- Holds the nose wheel of a UAV under a sprung, steered piston.
- Piston: flat flange, 30 mm in diameter, with two M4 threads 20 mm apart, fore and aft.
- Wheel: tyre 90 mm in diameter and 30 mm wide. With its collars it measures 42 mm along the axle, an M8 bolt that clamps the stack.
- The axle lies 55 mm below the flange and 12.7 mm behind its centre, so that the wheel trails.
- Loads at touch-down: 250 N up and 125 N aft, both at the axle.
- Wet grass, grit and stones; no upkeep expected. 60 a year.

One strip of 3 mm stainless sheet, laser-cut flat and bent four times, makes the crown and both legs without a weld. Type 304 needs no paint where stones would chip it.

The legs stand 42 mm apart inside, so the axle bolt clamps them onto the wheel's stack. That leaves 6 mm beside the tyre and 7 mm above it for grit, or 5 mm under the screw heads. The corners are bent as two 45-degree shoulders, which shortens the flat span of the crown.

Each leg is 32 mm wide at the top and runs aft to a 20 mm eye with an 8.2 mm hole, which gives the trail. Upward load bends the crown where its flat ends, about 9 mm from the centre: 125 N x 13.7 mm over 48 mm³ is about 36 MPa. The aft load and the trail also twist it: 125 N x 55 mm + 250 N x 12.7 mm is about 10,050 N mm, half of it on each side, and 5,025 N mm over 90 mm³ is about 56 MPa of shear. Together, √(36² + 3 x 56²) is nominally about 103 MPa, half of the 205 MPa at which type 304 yields. The remaining reserve is for side loads, which bend the sheet its weak way. Two 4.5 mm holes take the M4 screws.

The model, in FreeCAD:

```python
"""Nose fork. The top of its crown is z = 0."""

import math

import FreeCAD as App
import Part
from FreeCAD import Vector

CLEAR = {3: 3.4, 4: 4.5, 5: 5.5, 6: 6.6}  # clearance holes, ISO 273
SIDES = (-1, 1)
NOSE_X, NOSE_Z, POD_PITCH = 10, 273, 2.5
WHEEL_D = 90
HUB_WIDE = 26
COLLAR = 8
AXLE_HOLE = 8.2
NOSE_WHEEL_X = 345
STRUT_X = 312
FORK, FORK_CROWN, FORK_SHOULDER, FORK_HIGH, FORK_EYE, FORK_SCREWS = 3, 32, 11, 52, 10, 20
POD = App.Placement(Vector(NOSE_X, 0, NOSE_Z), App.Rotation(Vector(0, 1, 0), -POD_PITCH))


def tan(degrees):
    return math.tan(math.radians(degrees))


NOSE_AXLE = POD.inverse().multVec(Vector(NOSE_WHEEL_X, 0, WHEEL_D / 2))
FORK_INSIDE = HUB_WIDE + 2 * COLLAR


def rod(x, d, first, last):
    """An upright cylinder at x."""
    return Part.makeCylinder(d / 2, last - first, Vector(x, 0, first))


FORK_TRAIL = NOSE_AXLE.x - STRUT_X
FORK_LEG = [(-FORK_CROWN / 2, 0), (-FORK_CROWN / 2, -26), (FORK_TRAIL - FORK_EYE, -FORK - FORK_HIGH), (FORK_TRAIL + FORK_EYE, -FORK - FORK_HIGH), (FORK_CROWN / 2, -26), (FORK_CROWN / 2, 0)]


def arch(grow):
    """The space inside the fork, grown by a wall."""
    top, flat, half = grow - FORK, FORK_INSIDE / 2 - FORK_SHOULDER + grow * tan(22.5), FORK_INSIDE / 2 + grow
    right = [(flat, top), (half, top + flat - half), (half, -100)]
    points = [Vector(-40, -y, z) for y, z in right] + [Vector(-40, y, z) for y, z in right[::-1]]
    solid = Part.Face(Part.makePolygon(points + points[:1])).extrude(Vector(80, 0, 0))
    bends = [e for e in solid.Edges if abs(e.CenterOfMass.x) < 1 and e.CenterOfMass.z > -50]
    return solid.makeFillet(FORK + grow, bends)


part = arch(FORK).cut(arch(0))

# The leg's rear edge runs into the eye a little above the axle
leg = [Vector(x, -40, z) for x, z in FORK_LEG]
axle = Vector(FORK_TRAIL, -40, -FORK - FORK_HIGH)
up = (leg[4] - leg[3]).normalize()
rear = leg[3] + up * (2 * up.dot(axle - leg[3]))
eye = Part.Arc(leg[2], axle - Vector(0, 0, FORK_EYE), rear).toShape()
outline = Part.makePolygon([rear, leg[4], leg[5], leg[0], leg[1], leg[2]])
side_view = Part.Face(Part.Wire(outline.Edges + [eye])).extrude(Vector(0, 80, 0))
part = part.common(side_view)

part = part.cut(Part.makeCylinder(AXLE_HOLE / 2, 80, axle, Vector(0, 1, 0)))
for side in SIDES:
    part = part.cut(rod(side * FORK_SCREWS / 2, CLEAR[4], -5, 1))

result = part.removeSplitter()
Part.show(result)
```
